A 4 mm cable leaves the side wall of a gas-filled hull and has to turn forward along it. Design the fitting that turns it, seals it and anchors it. There are two a machine, 160 a year.

From the axis of the wall's 11 mm cable hole: M3 threads, 6 deep, lie 11 mm above and below. A moving link passes 11 mm out from the wall, and its end play can bring it to 10.7 mm. The nearest face of a pivot is 10 mm behind the axis, and an arm comes within 22 mm in front, 15 mm below the axis; level with the gland it stays 22.7 mm away.

The cable has an aramid braid and mustn't bend tighter than 12 mm radius. Its gland is bought: an M8 × 1 pressure screw, whose 9 mm hexagon head stands 2.5 mm out of the mouth, and whose 7 mm seal lies from 5.5 to 10.5 mm behind the mouth when squeezed. Inside is nitrogen at 0.5 bar, outside up to 5 m of water. A snag on the cable mustn't pull it out or strain the gland.

The link leaves 10.7 mm at the least, so the body is 10.5 mm thick, and everything else has to fit in that. It is milled from a 6061 block, 29 by 30 mm, and anodised.

An 11 mm bore, 8.5 mm deep, continues the wall's hole and leaves a 2 mm roof. The cable starts at the back of this bore and so gets its 12 mm bend, part in the wall and part in the elbow. From the front a 5 mm way meets the bore, with the gland's thread and seal seat at its mouth. The M8 thread lies at mid-thickness, with 1.25 mm of metal on each side. The mouth is 19.5 mm in front of the axis, so the gland's head ends at 22 mm and clears the arm by 0.7 mm.

The bore also serves as a potting chamber. Resin grips the jacket and the fanned-out braid, so a pull ends there and not at the gland. A round O-ring of 1.5 mm cord seals the joint face, inside the two M3 screws. Their heads are sunk 3.5 mm, clear of the link.

The part in build123d (millimetres):

```python
"""Cable elbow. Turns the cable forward along the hull's wall. x forward from the axis of the wall's hole, z outward from the wall.
A screwed gland seals its mouth; behind that the cable is potted in, and so anchored."""

from build123d import *

CLEAR = {2: 2.4, 2.5: 2.9, 3: 3.4, 4: 4.5, 5: 5.5, 6: 6.6}
CAP_HEAD = {2: (3.8, 1.5), 2.5: (4.5, 2), 3: (5.5, 2.5), 4: (7, 3), 5: (8.5, 4), 6: (10, 5)}  # ISO 4762: head, key
GROOVE = {1.5: (2.1, 1.15), 2: (2.7, 1.5)}  # width and depth of a face groove for an O-ring's cord
CABLE_SEAL, CABLE_SEAL_SEAT = (4.4, 7, 6), 5  # a gland's seal as sold, and its length when squeezed, which closes its bore to 3.7 on a cable of 4
GLAND_D = 8
GLAND_PITCH = 1
GLAND_THREAD = 4
GLAND_L = 5.5
ARM_CABLE = 4
ELBOW = (29, 30)
ELBOW_T = 10.5
ELBOW_MOUTH = 19.5
ELBOW_BORE, ELBOW_RING, ELBOW_AXIS, ELBOW_DEPTH, ELBOW_SCREWS = 11, 13, ELBOW_T / 2, ELBOW_T - 2, (11, 2, 90)
CABLE_WAY = ARM_CABLE + 1


def section(*corners):
    """Half section of a round piece, from corners (diameter, z) or (diameter, z, chamfer)."""
    points = [Vector(c[0] / 2, 0, c[1]) for c in corners]
    outline = []
    for k, (corner, here) in enumerate(zip(corners, points)):
        neighbours = (points[k - 1], points[(k + 1) % len(points)])
        outline += [here + (p - here).normalized() * corner[2] for p in neighbours] if len(corner) > 2 else [here]
    return Face(Wire.make_polygon(outline))


def hole(*steps):
    """Sinks a hole of (diameter, depth) steps at the active locations."""
    corners = [(0, 0), *((d, -z) for d, z in steps), (0, -steps[-1][1])]
    add(Solid.revolve(section(*corners), 360, Axis.Z), mode=Mode.SUBTRACT)


def plain(d, depth):
    hole((d, 0), (d, depth))


def head_room(d):
    return round(CAP_HEAD[d][0] + 0.6, 1)


def counterbored(d, sunk, depth):
    wide = head_room(d)
    hole((wide, 0), (wide, sunk), (CLEAR[d], sunk), (CLEAR[d], depth))


def face_at(origin, normal, x_dir):
    return Location(Plane(origin, x_dir=x_dir, z_dir=normal))


def on_flank(side, x, y=0, z=0):
    """A place on the face toward +x or -x, with z outward."""
    return face_at((side * x, y, z), (side, 0, 0), (0, side, 0))


def underside(z):
    return Location((0, 0, z), (0, 180, 0))


def rounded(width, length, r, x=0, y=0):
    """A rounded rectangle that can be drawn larger all round."""
    def outline(more=0):
        with BuildSketch() as sketch:
            with Locations((x, y)):
                RectangleRounded(width + 2 * more, length + 2 * more, r + more)
        return sketch.face()
    return outline


def cut_ring_groove(bore):
    """The groove of a round O-ring of 1.5 cord, at the active locations."""
    width, depth = GROOVE[1.5]
    inner, outer = bore + 1.5 - width, bore + 1.5 + width
    add(Solid.revolve(section((inner, 0), (outer, 0), (outer, -depth), (inner, -depth)), 360, Axis.Z), mode=Mode.SUBTRACT)


def gland_seat():
    """Steps (diameter, depth) of a cable gland: thread, the seal's seat, and its shoulder."""
    thread_end, shoulder = GLAND_THREAD + 1.5 * GLAND_PITCH, GLAND_L + CABLE_SEAL_SEAT
    return (GLAND_D, 0), (GLAND_D, thread_end), (CABLE_SEAL[1], thread_end), (CABLE_SEAL[1], shoulder), (CABLE_WAY, shoulder)


with BuildPart() as elbow:
    extrude(rounded(*ELBOW, 3, ELBOW_MOUTH - ELBOW[0] / 2)(), ELBOW_T)
    with Locations(underside(0)):
        plain(ELBOW_BORE, ELBOW_DEPTH)
        cut_ring_groove(ELBOW_RING)
    with Locations(on_flank(1, ELBOW_MOUTH, 0, ELBOW_AXIS)):
        hole(*gland_seat(), (CABLE_WAY, ELBOW_MOUTH))
    with Locations((0, 0, ELBOW_T)):
        with PolarLocations(*ELBOW_SCREWS):
            counterbored(3, 3.5, ELBOW_T)

result = elbow.part
```
